- Half of a tail rudder. Two halves sit on either side of a 2 mm horn plate and turn with it. Four for each aircraft, eight a year.
- Datum: x along the hinge line from the horn's mid-plane, y aft from the hinge line, in mm.
- The fin ahead is 11 thick at the hinge, and 172 long on this side.
- Flat hinges, 19 x 35 x 1, sit at x = 50 and x = 135, with their pins on the hinge line.
- A 3 x 80 pin through the horn at y = 28 runs half its length into each half.
- The rudder swings 20° each way.
- This half needs about 0.02 m². At 35 m/s and full throw its hinge moment is 0.37 N m.
- Outdoors, in full sun.

The same piece must serve on both sides of the horn, so the section is symmetric and constant: a half turned over becomes its mate. It is printed in ASA standing on its root, 171 mm tall.

The trailing edge lies 120 mm behind the hinge line, which gives 0.0204 m². The thickness is 11 at the front, to match the fin, and 1.8 at the trailing edge. The nose has two 22° bevels, so the 20° throw is free, and it starts 0.5 behind the hinge line.

The inside is hollow with 0.9 mm walls, to keep weight off the tail. Solid blocks remain at both hinges, with slots 1.2 high for the leaves, and round the 3.2 mm pin hole. The hinge blocks have sloped sides, and the hollow's outer end is pitched, so that they print in the upright position.

A 2 mm vent runs from the hinge gap through the nose into the hollow, at x = 90 and mid-thickness, clear of both hinge blocks. Without it, air that warms by 30 °C in the sun swells by a tenth and would bulge each wall by about 0.25 mm on average. A vent in the root face wouldn't work, as the horn plate, which has the rudder's full section, is glued over it.

The horn's moment reaches this half through the glued root face. The face's polar moment is about 740 000 mm⁴, and its farthest point lies 73 mm from its middle: 370 N mm x 73 mm / 740 000 mm⁴ = 0.04 N/mm² of shear in the glue, a light load. The pin lines the pieces up, but a single round pin can't hold this moment if the glue lets go.

CAD program (CadQuery, mm):

```python
"""Rudder half. Two of these, with the horn between them, make a rudder. The inside is hollow"""

import math
import cadquery as cq

tan = lambda degrees: math.tan(math.radians(degrees))
PLAY = 0.2
WALL = 0.9  # printed wall
RUDDER_HINGES = (50, 135)
HINGE = (19, 35, 1)
BEVEL = 22
HINGE_GAP = 0.5
HORN_T = 2
FIN_ROWS = ((0, 4, 19), (160, 236, 12.5), (172, 268, 11.5))  # (span, leading edge, thickness)
RUDDER_CHORD = 120
RUDDER_T = 11
RUDDER_PIN = (3, 80)
RUDDER_PIN_Y = 28
FIN_SPAN = FIN_ROWS[-1][0]


def hinge_slots(body, xs):
    """Cuts the room for flat hinges, 19 x 35 x 1, from the piece in hand."""
    length = HINGE[0] + 2 * PLAY
    for x in xs:
        body = body.cut(cq.Workplane(origin=(x, 0, 0)).box(length, HINGE[1] + 1, HINGE[2] + PLAY))
        body = body.cut(cq.Workplane("YZ", origin=(x, 0, 0)).circle(1.8).extrude(length / 2, both=True))
    return body


def hinge_blocks(room, xs):
    """Leaves a block for each hinge in the room in hand, sloped to print: between both skins."""
    w = HINGE[0] / 2 + 1.5
    side = [(w + 8, 8), (w, 0), (w + 8, -8)]
    outline = side + [(-x, z) for x, z in side[::-1]]
    for x in xs:
        block = cq.Workplane("XZ", origin=(x, 0, 0)).polyline(outline).close().extrude(HINGE[1] / 2 + 2, both=True)
        room = room.cut(block)
    return room


def gables(room, x):
    """Pitches the ends of the room in hand, at x each way, so that they print without support."""
    outline = [(x, 0), (x - 40, 40), (40 - x, 40), (-x, 0), (40 - x, -40), (x - 40, -40)]
    return room.intersect(cq.Workplane("XZ").polyline(outline).close().extrude(400, both=True))


def rudder_section(x, inset):
    y0, y1, half = HINGE_GAP + 1.4 * inset, RUDDER_CHORD - 14 * inset, RUDDER_T / 2 - inset
    tail = 0.9 - 0.6 * inset
    return (
        cq.Workplane("YZ", origin=(x, 0, 0))
        .polyline([(y0, 0), (y0 + half * tan(BEVEL), -half), (y1, -tail), (y1, tail), (y0 + half * tan(BEVEL), half)])
        .close()
    )


x0 = HORN_T / 2
room = rudder_section(x0 + 1, WALL).extrude(FIN_SPAN)
room = gables(room, FIN_SPAN - WALL)
room = hinge_blocks(room, RUDDER_HINGES)
room = room.cut(cq.Workplane(origin=(0, RUDDER_PIN_Y, 0)).box(RUDDER_PIN[1] + 3, RUDDER_PIN[0] + 2.2, 40))

p = rudder_section(x0, 0).extrude(FIN_SPAN - x0).cut(room)
p = hinge_slots(p, RUDDER_HINGES)
p = p.cut(
    cq.Workplane("YZ", origin=(0, RUDDER_PIN_Y, 0))
    .circle((RUDDER_PIN[0] + PLAY) / 2)
    .extrude((RUDDER_PIN[1] + 1) / 2, both=True)
)
# vent through the nose, between the hinge blocks; the glued horn would shut one in the root face
p = p.cut(cq.Workplane("XZ", origin=(90, 3, 0)).circle(1).extrude(4, both=True))

result = p
```
